Design the moving half of a contactor's AC magnet. It pulls a plastic contact carrier back through 6 mm against springs that reach 66 N. Heights are from its pole faces.

Neighbours:
- Fixed core: E shaped, 24 thick; centre limb 18 wide, outer limbs from 21 to 32 either side of the middle, 1.26 T in the centre limb. It already has the gap that prevents sticking.
- Bobbin: when closed, its front face stands at height 7. The limbs pass through openings of at least 25 x 19 in the middle and 29.6 across the stack at the sides.
- Carrier: two cheeks 24.4 apart with 4.15 holes at height 13.5 for a 4 mm cross pin; its beam crosses at height 18.2.

It lands up to 200 times an hour, so its faces must seat flat. Low weight helps it close. 200,000 a year are needed.

To match the core I use the same material, 0.5 mm electrical steel sheets, stamped as an E and riveted to a 24 mm stack. The limbs repeat the core's widths, 18 mm and 11 mm, so the pole faces meet fully.

The limbs are 9 mm long, which leaves the yoke 2 mm clear of the bobbin when closed. Half the centre limb's flux turns each way, so a 9 mm yoke matches half of 18 mm. The total height is 18 mm, and the stack weighs about 0.16 kg.

Two rivets go through each outer limb and none through the yoke between the limbs, where they would take section from the flux. The cross pin sits in the middle of the yoke, where the flux parts. Its hole is reamed to 3.98 mm, so the pressed 4 mm pin also holds the middle sheets together. Hanging on one pin, the armature can rock slightly and seat on both outer poles. Those faces are ground.

The part in FreeCAD (millimetres):

```python
"""Armature, drawn with its back on z = 0 and its pole faces at z = 18, so a height from the pole faces is 18 - z."""

import FreeCAD as App
import Part
from FreeCAD import Vector

STACK, CORE_W, CENTRE_LIMB, OUTER_LIMB, YOKE = 24, 64, 18, 11, 9
ARMATURE_H = 18
RIVET_D = 3
RIVET_PITCH = 9
PIN_D = 4
RIVETS = [(side * (CORE_W - OUTER_LIMB) / 2, YOKE / 2 + z) for side in (-1, 1) for z in (0, RIVET_PITCH)]  # in the outer limbs, so that the yoke keeps its section
PIN_FIT = PIN_D - 0.02  # reamed; the pressed pin holds the sheets of the centre limb
CHAMFER = 1


height = ARMATURE_H
pin_hole = PIN_FIT

limb = CORE_W / 2 - OUTER_LIMB
half = [
    (CORE_W / 2 - CHAMFER, 0),
    (CORE_W / 2, CHAMFER),
    (CORE_W / 2, height),
    (limb, height),
    (limb, YOKE),
    (CENTRE_LIMB / 2, YOKE),
    (CENTRE_LIMB / 2, height),
]
outline = half + [(-y, z) for y, z in reversed(half)]
points = [Vector(-STACK / 2, y, z) for y, z in outline]
core = Part.Face(Part.makePolygon(points + points[:1])).extrude(Vector(STACK, 0, 0))

holes = []
for d, places in ((RIVET_D + 0.1, RIVETS), (pin_hole, [(0, YOKE / 2)])):
    for y, z in places:
        holes.append(Part.makeCylinder(d / 2, STACK + 2, Vector(-STACK / 2 - 1, y, z), Vector(1, 0, 0)))

result = core.cut(holes)
Part.show(result)
```
